This is the body of a 130 mm square servo motor; 10,000 are needed a year. Measured from its front face, it grips a wound stator, 120.17 to 120.28 mm across, from 25 to 115 mm, and holds it against 29.4 Nm with the frame at up to 116 °C. End shields seat on its front face and at 137 mm, each with a 120.96 mm spigot 5 mm long, a 1.5 mm O-ring and four M6 screws on a 132 mm circle, the first 30° from horizontal. M8 mounting screws with 13 mm heads pass outside it on a 145 mm circle at 45°, driven from behind. On top, a sealed connector box 49 mm wide is held by four M3 screws in a 31.8 mm square centred at 111 mm. Three 2.5 mm leads, 6.3 mm apart, come up into it near 123 mm through a pressed-in rubber bush with 1 mm walls, and an M4 earth screw sits beside them. Coolant splashes the outside.

One constant section serves the whole 137 mm, so the body is extruded in 6063-T6, then bored, milled and tapped. Four flats on a 128 mm round shell leave the corners open, with 2 mm between a mounting screw's head and the shell. Eight screw ports come with the extrusion; four of them are tapped M6, 17 mm deep, at both ends.

The stator seat is bored 120 H7 up to a 1 mm shoulder, leaving 4 mm of wall at the corners. Heated to 150 °C it grows by about 0.36 mm, which clears the largest stator. At 116 °C the smallest stator keeps only some 0.003 mm of grip, the weak point of this fit.

Both ends are bored 121 H7 with lead-ins, so the O-rings aren't cut. A flat milled 0.3 mm deep gives the box's gasket a true face, and a 20 × 15 mm window with rounded corners lets the leads out.

The part in FreeCAD (millimetres):

```python
"""Housing. z runs rearward and y points up; the front face, from which the brief measures, lies at z = 13."""

import math
import FreeCAD as App
import Part
from FreeCAD import Vector

FRAME = 130
SHIELD_PCD = 132
SHIELD_ANGLE = 30
TAP_DRILL = {2.5: 2.05, 3: 2.5, 4: 3.3, 5: 4.2, 6: 5}
HOUSING_FRONT = 13
HOUSING_REAR = 150
ARM_W = 79.2
SHELL_D = 128
GROOVES = ((29, 33), (34.6, 38))  # from the middle of each flat
GROOVE_DEPTH = 2
FLUTES, FLUTE_FIRST, FLUTE_PITCH = 6, 53.4, 1.8
FLUTE_W, FLUTE_DEPTH = 1, 0.5
HOUSING_BORE = 118
PORT_TAP_DEPTH = 17
WINDOW_W, WINDOW_L, WINDOW_R, WINDOW_Z = 20, 15, 4.5, 136.5  # way for the phase leads
EARTH_X = -13.5
EARTH_Z = 122
SEAT_W, SEAT_FRONT, SEAT_R, SEAT_DEPTH = 52.5, 91, 5, 0.3  # milled flat for the box's gasket
SPIGOT_D = 121
SPIGOT_H = 5
SHEET = 0.5
SHEETS = 180
STACK = SHEET * SHEETS
STACK_Z = 38
STACK_END = STACK_Z + STACK
STATOR_D = 120
UNDERCUT_W, UNDERCUT_DEPTH = 2, 0.25  # run-out for the boring tool at the shoulder
POWER_Z = 124
POWER_SCREW_PITCH = 31.8
LENGTH = HOUSING_REAR - HOUSING_FRONT
Z_AXIS = Vector(0, 0, 1)


def polar(radius, degrees):
    return radius * math.cos(math.radians(degrees)), radius * math.sin(math.radians(degrees))


def around(diameter, count, first):
    return [polar(diameter / 2, first + 360 * k / count) for k in range(count)]


def square(pitch):
    return [(x * pitch / 2, y * pitch / 2) for x, y in ((1, 1), (-1, 1), (-1, -1), (1, -1))]


SHIELD_SCREWS = around(SHIELD_PCD, 4, SHIELD_ANGLE)
SPARE_PORTS = around(SHIELD_PCD, 4, -SHIELD_ANGLE)
POWER_SCREWS = square(POWER_SCREW_PITCH)


def half_section(points):
    """A section (radius, z) for revolving about z."""
    return Part.Face(Part.makePolygon([Vector(r, 0, z) for r, z in points + points[:1]]))


def rounded_box(width, length, height, radius):
    """A box standing on the origin, centred in x and y, with its upright edges rounded."""
    box = Part.makeBox(width, length, height, Vector(-width / 2, -length / 2, 0))
    return box.makeFillet(radius, [e for e in box.Edges if abs(e.CenterOfMass.z - height / 2) < 1e-6])


def cross_outline(corner=0.6, blend=3):
    """The body's outline: four flats on a round shell, the corners left free for the mounting bolts."""
    flat, arm, shell = FRAME / 2, ARM_W / 2, SHELL_D / 2

    def swap(p):
        return Vector(p.y, p.x, 0)

    # corner of the arm
    c1 = Vector(flat, arm - corner, 0)
    c2 = Vector(flat - corner + corner * math.sqrt(0.5), arm - corner + corner * math.sqrt(0.5), 0)
    c3 = Vector(flat - corner, arm, 0)
    # blend from the arm into the shell
    centre = Vector(math.sqrt((shell + blend) ** 2 - (arm + blend) ** 2), arm + blend, 0)
    b1 = Vector(centre.x, arm, 0)
    b3 = centre * (shell / (shell + blend))
    middle = Vector(0, 1, 0) + centre * (1 / (shell + blend))
    b2 = centre - middle * (blend / middle.Length)

    quarter = [
        Part.LineSegment(Vector(flat, corner - arm, 0), c1),
        Part.Arc(c1, c2, c3),
        Part.LineSegment(c3, b1),
        Part.Arc(b1, b2, b3),
        Part.Arc(b3, Vector(*polar(shell, 45), 0), swap(b3)),
        Part.Arc(swap(b3), swap(b2), swap(b1)),
        Part.LineSegment(swap(b1), swap(c3)),
        Part.Arc(swap(c3), swap(c2), swap(c1)),
    ]
    edges = [g.toShape().rotated(Vector(), Z_AXIS, 90 * k) for k in range(4) for g in quarter]
    return Part.Face(Part.Wire(edges))


housing = cross_outline().extrude(Vector(0, 0, LENGTH)).translated(Vector(0, 0, HOUSING_FRONT))

# grooves and flutes of one arm, repeated on all four
profiles = []
for inner, outer in GROOVES:
    groove = rounded_box(outer - inner, 2 * GROOVE_DEPTH, LENGTH, 0.6)
    for side in (1, -1):
        profiles.append(groove.translated(Vector(side * (inner + outer) / 2, FRAME / 2, HOUSING_FRONT)))
flute = Part.Face(Part.makePolygon([
    Vector(FLUTE_W / 2, 0, 0), Vector(0, FLUTE_DEPTH, 0), Vector(-FLUTE_W / 2, 0, 0),
    Vector(0, -FLUTE_DEPTH, 0), Vector(FLUTE_W / 2, 0, 0)])).extrude(Vector(0, 0, LENGTH))
for k in range(FLUTES):
    for side in (1, -1):
        profiles.append(flute.translated(Vector(FLUTE_FIRST + k * FLUTE_PITCH, side * ARM_W / 2, HOUSING_FRONT)))
housing = housing.cut([p.rotated(Vector(), Z_AXIS, 90 * k) for k in range(4) for p in profiles])

# screw ports
housing = housing.cut([
    Part.makeCylinder(TAP_DRILL[6] / 2, LENGTH, Vector(x, y, HOUSING_FRONT)) for x, y in SHIELD_SCREWS + SPARE_PORTS])

# spigot bores 121 H7 with lead-ins for the O-rings, stator seat 120 H7 up to a relieved shoulder
spigot, seat, bore, deep = SPIGOT_D / 2, STATOR_D / 2, HOUSING_BORE / 2, SPIGOT_H + 0.5
housing = housing.cut(half_section([
    (0, HOUSING_FRONT), (spigot + 0.4, HOUSING_FRONT), (spigot, HOUSING_FRONT + 1), (spigot, HOUSING_FRONT + deep), (seat, HOUSING_FRONT + deep + 1),
    (seat, STACK_END - UNDERCUT_W), (seat + UNDERCUT_DEPTH, STACK_END - UNDERCUT_W), (seat + UNDERCUT_DEPTH, STACK_END),
    (bore, STACK_END), (bore, HOUSING_REAR - deep), (spigot, HOUSING_REAR - deep),
    (spigot, HOUSING_REAR - 1), (spigot + 0.4, HOUSING_REAR), (0, HOUSING_REAR)]).revolve(Vector(), Z_AXIS, 360))

housing = housing.cut([
    Part.makeCylinder(6 / 2, PORT_TAP_DEPTH, Vector(x, y, z))
    for z in (HOUSING_FRONT, HOUSING_REAR - PORT_TAP_DEPTH) for x, y in SHIELD_SCREWS])

# under the connector box
top = App.Placement(Vector(0, FRAME / 2, 0), App.Rotation(Vector(1, 0, 0), 90)).toMatrix()
gasket_seat = rounded_box(SEAT_W, HOUSING_REAR, SEAT_DEPTH, SEAT_R).translated(Vector(0, SEAT_FRONT + HOUSING_REAR / 2, 0))
housing = housing.cut(gasket_seat.transformed(top))

openings = [
    rounded_box(WINDOW_W, WINDOW_L, 12, WINDOW_R).translated(Vector(0, WINDOW_Z, 0)),
    Part.makeCylinder(4 / 2, 12, Vector(EARTH_X, EARTH_Z, 0)),
]
openings += [Part.makeCylinder(3 / 2, 12, Vector(x, POWER_Z + z, 0)) for x, z in POWER_SCREWS]
housing = housing.cut([o.transformed(top) for o in openings])

result = housing
Part.show(result)
```
